When a robot's shoulder swings too far, a steel pin under the arm meets the side of the iron base. Something has to soften that contact.
- The pin is 8 mm thick and 11.5 mm long, with a 0.6 mm fillet where it leaves its 18 mm flange. It points down.
- The bare pin would touch the base at about 139° of swing. Contact must come between 133° and 137°; each millimetre on the pin's radius brings it about 1.8° earlier.
- Only the lowest 5 mm of the pin face the base.
- Slow contacts are common in setting up. At peak motor torque the force is 1.9 kN, which the pin itself can bear.
- Dry indoor air, traces of grease
- 3,650 a year

Contact at 135° means some 2.4 mm of soft material round the pin, so the part is a sleeve 13 mm across at its root. Urethane stands grease and repeated knocks, and a small open-ended sleeve is a simple injection moulding.

At 1.9 kN the pressure would be about 1,900 / (8 × 5) = 48 MPa. That squeezes the wall nearly flat, and the whole force passes through it into the pin. The sleeve is there for slow contacts and to keep steel off the painted base, not to absorb a crash.

It is as long as the pin, 11.5 mm. The bore is 8.3 mm at the root and 8.1 at the tip, which gives draft for the core and a thin gap for glue. Its mouth flares by 0.6 mm to clear the pin's fillet, so the sleeve sits flat on the flange. The outside has 1° of draft and a rounded end.

The model, in build123d:

```python
"""Stop buffer, drawn upside down: the end that sits on the pin's flange lies on z = 0, and the tip points up."""

import math
from types import SimpleNamespace as Sizes
from build123d import *

def slope(angle):
    return math.tan(math.radians(angle))


def turned(*points):
    """The solid that the half section (r, z) sweeps about z."""
    with BuildPart() as body:
        with BuildSketch(Plane.XZ):
            Polygon(*(p for p, q in zip(points, points[1:] + points[:1]) if math.dist(p, q) > 1e-9), align=None)
        revolve(axis=Axis.Z)
    return body.solid()


def peg(r, start, end, draft):
    """A round boss or core pin of radius r at height start that narrows by draft toward end."""
    return turned((0, start), (r, start), (r - abs(end - start) * slope(draft), end), (0, end))


STOP = Sizes(d=8, nose=11.5, root=0.6, flange=18, flange_t=2, m=10, shank=14, relief=(7.7, 3), key=4, key_depth=4)
BUFFER_D = 13


def buffer_bore():
    r = STOP.d / 2 + 0.15
    return turned((0, 0), (r + STOP.root, 0), (r, STOP.root), (r - 0.1, STOP.nose), (0, STOP.nose))


d = BUFFER_D

with BuildPart() as sleeve:
    add(peg(d / 2, 0, STOP.nose, 1))
    fillet(sleeve.faces().sort_by(Axis.Z)[-1].edges(), 0.6)
    add(buffer_bore(), mode=Mode.SUBTRACT)

result = sleeve.part
```
